- Lower shell of a flooded underwater vehicle; it ties hull, skids and lamps together. Sea water and sun. 30 a year.
- Datum in mm: seam plane, centreline (x), y aft from the dome's centre.
- Hull axis in the seam plane; its rings are 238 across, and the front one stands in the open bow.
- Upper shell: M4 at (±141, 2), (±246, 132), (±248, 276), (±251, 412), (±147, 412), (±120, 592), (±40, 646).
- Floor rests on crossbars 203 down: M6 at (±45, 52) and (±45, 554).
- Ballast: stack 100 × 60 enters at y 109, M5 at (±60, 83) and (±60, 135); stern M6 at (±32, 458) and (±32, 518).
- Downward jet, 98 across, at y 273. Cross tunnel, 85 across, at y 380, 151 down; its foot takes 4.2 mm tapping screws through the floor at y 356 and 404, on the centreline and 50 to starboard, and an M4 at y 380, 44.5 to starboard.
- Stern motors with their mounts, 62 across at x ±185, dip through the shell: they start at y 311, 21 down, and slope 11° down aft.
- Lamp arms, M10: round body at y 68, 32° below the seam; keel sides at y 112, 148 down.
- Lamp leads: a grommet for a 22 mm hole under each wing, at (±168, 200).
- Tether eye: on the centreline at y 570, 43 down; a hand reaches it from astern.
- Lead clips, M5: port keel side at y 475, 499 and 517, and 139, 131 and 125 down. Trim weight, M5: keel front, 50 to starboard, 158 down.

The shell is flooded, so it carries fittings and knocks but no pressure. At 30 a year a routed tool pays and a steel mould does not, so it is vacuum formed in ASA, which stands sunlight.

The sheet is drawn keel up over a male tool. The floor touches first and keeps its thickness there, where the bolts pull. The nominal wall is 4 mm; the keel's deep sides will come out thinner. They lean 2° to release from the tool, and the creases between round body, wings and keel are blended at 10 mm.

The round body is 254 mm across outside, so its inside clears the hull's rings by 4 mm, and by less at the bow, where it curves in. The bow is formed closed and trimmed off.

Router and drilling jig open the rest: 110 mm for the jet, 87 mm for the cross tunnel, 104 × 64 mm for the ballast, and a window with 9 mm corners for each stern motor. The flange is cut back beside the stern thrusters.

The model, in CadQuery:

```python
"""Lower fairing, built keel up: z counts from the seam toward the keel, and x to starboard.

Holes are placed as on the upright vehicle, with x to port and z from the ground under the skids, and then turned over.
"""

from math import cos, degrees, radians, sin, tan
import cadquery as cq

AXIS_Z = 221  # the hull's axis and the fairing's seam, over the ground under the skids
SIDES = (1, -1)  # port, starboard
CLEAR = {4: 4.5, 5: 5.5, 6: 6.6}  # clearance holes of metric screws, by size
WALL = 4
BARREL_R, NOSE_R, TAIL_R = 127, 45, 100
BOW_Y, NOSE_Y, TAIL_Y = 1, 17, 636
BOW_HALF = 120  # the flange is cut back this far for the dome ring
BLEND_R, FLANGE_BLEND_R = 10, 3
KEEL = dict(high=203, half=92, front=14, rear=590, draft=2, front_r=18, rear_r=22, edge_r=14)
WING_TIP, WING_KNEE, WING_REAR, WING_SWEEP = 240, 130, 388, 43
WING_LEANS, WING_TRAIL = (40, 48), 50  # from upright: tip and leading faces; trailing face
WING_DEEP = 42
FLANGE_Y, FLANGE_HALF, FLANGE_TIP, FLANGE_REAR, FLANGE_TAIL = -13, 149, 260, 433, 658
FLANGE_BAY = (160, 236, 388)  # cut back for a stern thruster: x0, x1, y
FLANGE_SCREWS = [(s * x, y) for s in SIDES for x, y in ((141, 2), (246, 132), (248, 276), (251, 412), (147, 412), (120, 592), (40, 646))]
KEEL_FRONT_HOLES = [(10, 64, 11), (30, 59, 5)]  # x, z, diameter
KEEL_SIDE_HOLE = (60, 85, 13)  # y, z, diameter
TRIM_DISC_AT = (-50, 63)
CLIPS_AT = [(475, 82), (499, 90), (517, 96)]
OUTLET_D = 110  # under the vertical thruster
EYE_HOLE = (174, 70)
MOTOR_WINDOW, WINDOW_R = (149, 221, 298, 400), 9  # in the lower wing: x0, x1, y0, y1
SPLICE_AT, SPLICE_D = (168, 200), 22  # the hole passes a lamp's penetrator beside the other lead
KEEL_BARS_Y = (52, 554)
KEEL_BOLT_X = 45
BALLAST_Y = 109
BALLAST_PITCH = 60
HATCH_SIZE = (104, 64)
TRAY_SCREWS, SLAB_HOLES = [(s * 60, k * 26) for k in SIDES for s in SIDES], [(s * BALLAST_PITCH / 2, 0) for s in SIDES]
STERN_BALLAST = [(s * 32, 488) for s in SIDES]
TUNNEL_Y = 273
LATERAL_Y, LATERAL_Z, LATERAL_HOLE_D = 380, 70, 87
LATERAL_NOSE_X = 50
LOCK_SCREW_AT = 94.5
CRADLE_SCREWS = [(s * 24, z) for s in SIDES for z in (50, 100)]
UPPER_ARM_Y, UPPER_ARM_ANGLE, LOWER_ARM_AT = 68, 32, (112, 73)


def polar(r, angle):
    return r * cos(radians(angle)), r * sin(radians(angle))


def facing(at, way):
    """A plane whose normal points along way."""
    return cq.Plane(at, normal=way)


def both_halves(points):
    """The corners of an outline that is symmetric about u = 0."""
    return [*points, *[(-p[0], *p[1:]) for p in reversed(points)]]


def on_keel_side(side, y, z):
    lean = KEEL["draft"]
    way = (side * cos(radians(lean)), 0, -sin(radians(lean)))
    return facing((side * (KEEL["half"] - (AXIS_Z - z) * tan(radians(lean))), y, z), way)


def on_keel_front(x, z):
    lean = KEEL["draft"]
    return facing((x, KEEL["front"] + (AXIS_Z - z) * tan(radians(lean)), z), (0, -cos(radians(lean)), -sin(radians(lean))))


def on_barrel(side, y, below):
    way = cq.Vector(side * cos(radians(below)), 0, -sin(radians(below)))
    return facing(cq.Vector(0, y, AXIS_Z) + way * BARREL_R, way)


LAMP_ARMS = [*[on_barrel(s, UPPER_ARM_Y, UPPER_ARM_ANGLE) for s in SIDES], *[on_keel_side(s, *LOWER_ARM_AT) for s in SIDES]]
KEEL_BOLTS = [(s * KEEL_BOLT_X, y) for y in KEEL_BARS_Y for s in SIDES]
HATCH_SCREWS = [(x, BALLAST_Y + y) for x, y in TRAY_SCREWS]
STERN_SCREWS = [(x, y + along) for x, y in STERN_BALLAST for along, _ in SLAB_HOLES]
CRADLE_FEET = [(LATERAL_NOSE_X - z, LATERAL_Y + y) for y, z in CRADLE_SCREWS]
FLOOR_HOLES = {CLEAR[6]: KEEL_BOLTS + STERN_SCREWS, CLEAR[5]: HATCH_SCREWS, CLEAR[4]: [*CRADLE_FEET, (LATERAL_NOSE_X - LOCK_SCREW_AT, LATERAL_Y)]}
WALL_HOLES = [
    *[(on_keel_front(x, z), d) for x, z, d in KEEL_FRONT_HOLES],
    (on_keel_front(*TRIM_DISC_AT), CLEAR[5]),
    *[(on_keel_side(s, *KEEL_SIDE_HOLE[:2]), KEEL_SIDE_HOLE[2]) for s in SIDES],
    *[(on_keel_side(1, y, z), CLEAR[5]) for y, z in CLIPS_AT],
    *[(place, 10.5) for place in LAMP_ARMS],
]


def beyond(at, way):
    """A block that fills the space in front of a plane."""
    return cq.Workplane(facing(at, way)).rect(4000, 4000).extrude(2000)


def barrel(inset):
    """The round body, closed at the bow by a cone that is trimmed off after forming."""
    nose = [(NOSE_Y + u, BARREL_R - NOSE_R + v) for u, v in (polar(NOSE_R - inset, angle) for angle in (150, 120, 90))]
    tail = [(TAIL_Y - TAIL_R + u, BARREL_R - TAIL_R + v) for u, v in (polar(TAIL_R - inset, angle) for angle in (90, 47.5, 5))]
    a, b = nose[0], tail[-1]
    return (
        cq.Workplane(cq.Plane((0, 0, 0), (0, 1, 0), (-1, 0, 0)))
        .moveTo(*a)
        .threePointArc(nose[1], nose[2])
        .lineTo(*tail[0])
        .threePointArc(tail[1], b)
        .lineTo(b[0] + b[1] * tan(radians(5)), 0)
        .lineTo(a[0] - a[1] * tan(radians(30)), 0)
        .close()
        .revolve(360, (0, 0, 0), (1, 0, 0))
    )


def pad(inset, high, faces, front_r, rear_r, edge_r):
    """A symmetric pad with leaning faces (x, y, heading, lean), round corners and a round top edge."""
    body = cq.Workplane().box(800, 1000, high - inset + 10, centered=(True, True, False)).translate((0, 300, -10))
    for x, y, heading, lean in faces:
        across, along = polar(cos(radians(lean)), heading)
        for side in SIDES if x else (1,):
            normal = cq.Vector(side * across, along, sin(radians(lean)))
            body = body.cut(beyond(cq.Vector(side * x, y, 0) - normal * inset, normal))
    for (y0, y1), r in (((0, 200), front_r), ((300, 700), rear_r)):
        rising = body.edges("%LINE").filter(lambda e: abs(e.startPoint().z - e.endPoint().z) > 1 and y0 < e.Center().y < y1)
        body = rising.fillet(r - inset)
    return body.faces(">Z").edges().fillet(edge_r - inset)


def creases(body):
    """The edges above the seam at which two faces meet at an angle."""
    solid = body.val()

    def is_crease(edge):
        middle = edge.positionAt(0.5)
        faces = edge.ancestors(solid, "Face").Faces()
        if len(faces) != 2 or middle.z <= -0.5:
            return False
        return degrees(faces[0].normalAt(middle).getAngle(faces[1].normalAt(middle))) > 3

    return body.edges().filter(is_crease)


def fairing_body(inset):
    """The fairing as a solid on a base board: its outside at inset 0, its forming tool at inset WALL."""
    box_faces = [(KEEL["half"], 0, 0, KEEL["draft"]), (0, KEEL["front"], -90, KEEL["draft"]), (0, KEEL["rear"], 90, KEEL["draft"])]
    wing_faces = [(WING_TIP, 0, 0, WING_LEANS[0]), (WING_TIP, WING_KNEE, -WING_SWEEP, WING_LEANS[1]), (0, WING_REAR, 90, WING_TRAIL)]
    body = (
        pad(inset, WING_DEEP, wing_faces, 40, 30, 22)
        .cut(cq.Workplane().box(200, 1000, 200))
        .union(barrel(inset))
        .union(pad(inset, KEEL["high"], box_faces, KEEL["front_r"], KEEL["rear_r"], KEEL["edge_r"]))
        .cut(beyond((0, 0, -1), (0, 0, -1)))
    )
    body = creases(body).fillet(BLEND_R + inset)
    body = body.union(cq.Workplane().box(800, 1000, 10).translate((0, 290, WALL - inset - 5)))
    flange = body.faces("%PLANE").filter(lambda f: len(f.innerWires()) > 0).val()
    return body.newObject(flange.innerWires()[0].Edges()).fillet(FLANGE_BLEND_R + inset)


def flange_outline():
    knee, (root, prong, bay) = WING_KNEE - 11, FLANGE_BAY
    # x, y, corner radius
    wing = [(FLANGE_TIP - 6, knee, 8), (FLANGE_TIP, FLANGE_REAR, 2), (prong + 9, FLANGE_REAR - 7, 8), (prong, bay, 10), (root, bay, 10), (root, FLANGE_REAR - 3, 8), (FLANGE_HALF, FLANGE_REAR + 7, 10)]
    points = both_halves([(FLANGE_HALF, FLANGE_Y, 2), (FLANGE_HALF, 12, 8), *wing, (FLANGE_HALF, FLANGE_TAIL, 120)])
    sketch = cq.Sketch().polygon([(x, y) for x, y, _ in [*points, points[0]]])
    for x, y, r in points:
        sketch = sketch.reset().vertices(cq.NearestToPointSelector((x, y, 0))).fillet(r)
    return sketch.reset()


def fairing_half():
    shell = fairing_body(0).cut(fairing_body(WALL))
    shell = shell.intersect(cq.Workplane().placeSketch(flange_outline()).extrude(250))
    for half, z in ((BOW_HALF, -1), (BOW_HALF + 16, WALL)):  # the bow opening
        shell = shell.cut(cq.Workplane().box(2 * half, 40, 200, centered=(True, True, False)).translate((0, BOW_Y - 20, z)))
    return shell.cut(cq.Workplane().pushPoints(FLANGE_SCREWS).circle(CLEAR[4] / 2).extrude(2 * WALL, both=True))


def wing_windows():
    x0, x1, y0, y1 = MOTOR_WINDOW
    return (
        cq.Workplane()
        .pushPoints([(s * (x0 + x1) / 2, (y0 + y1) / 2) for s in SIDES])
        .rect(x1 - x0, y1 - y0)
        .extrude(100)
        .edges("|Z")
        .fillet(WINDOW_R)
    )


def ballast_hatch():
    return (
        cq.Workplane(origin=(0, BALLAST_Y, KEEL["high"] - 2 * WALL))
        .rect(*HATCH_SIZE)
        .extrude(3 * WALL)
        .edges("|Z")
        .fillet(6)
    )


fairing = fairing_half().cut(wing_windows()).cut(ballast_hatch())

keel_floor = cq.Workplane(origin=(0, 0, KEEL["high"]))
fairing = fairing.cut(keel_floor.center(0, TUNNEL_Y).circle(OUTLET_D / 2).extrude(2 * WALL, both=True))
for d, places in FLOOR_HOLES.items():
    floor = cq.Workplane(origin=(0, 0, KEEL["high"]))
    fairing = fairing.cut(floor.pushPoints([(-x, y) for x, y in places]).circle(d / 2).extrude(2 * WALL, both=True))
fairing = fairing.cut(
    cq.Workplane(origin=(0, 0, WING_DEEP))
    .pushPoints([(s * SPLICE_AT[0], SPLICE_AT[1]) for s in SIDES])
    .circle(SPLICE_D / 2)
    .extrude(2 * WALL, both=True)
)

upright_holes = [
    *[(place, d, 4 * WALL) for place, d in WALL_HOLES],
    (facing((0, LATERAL_Y, LATERAL_Z), (1, 0, 0)), LATERAL_HOLE_D, 2 * KEEL["half"]),
    (facing((0, TAIL_Y - 15, EYE_HOLE[0]), (0, 1, 0)), EYE_HOLE[1], 40),
]
for place, d, long in upright_holes:
    cutter = cq.Workplane(place).circle(d / 2).extrude(long / 2, both=True)
    # the lower fairing is formed keel up
    fairing = fairing.cut(cutter.rotate((0, 0, AXIS_Z / 2), (0, 1, AXIS_Z / 2), 180))

result = fairing
```
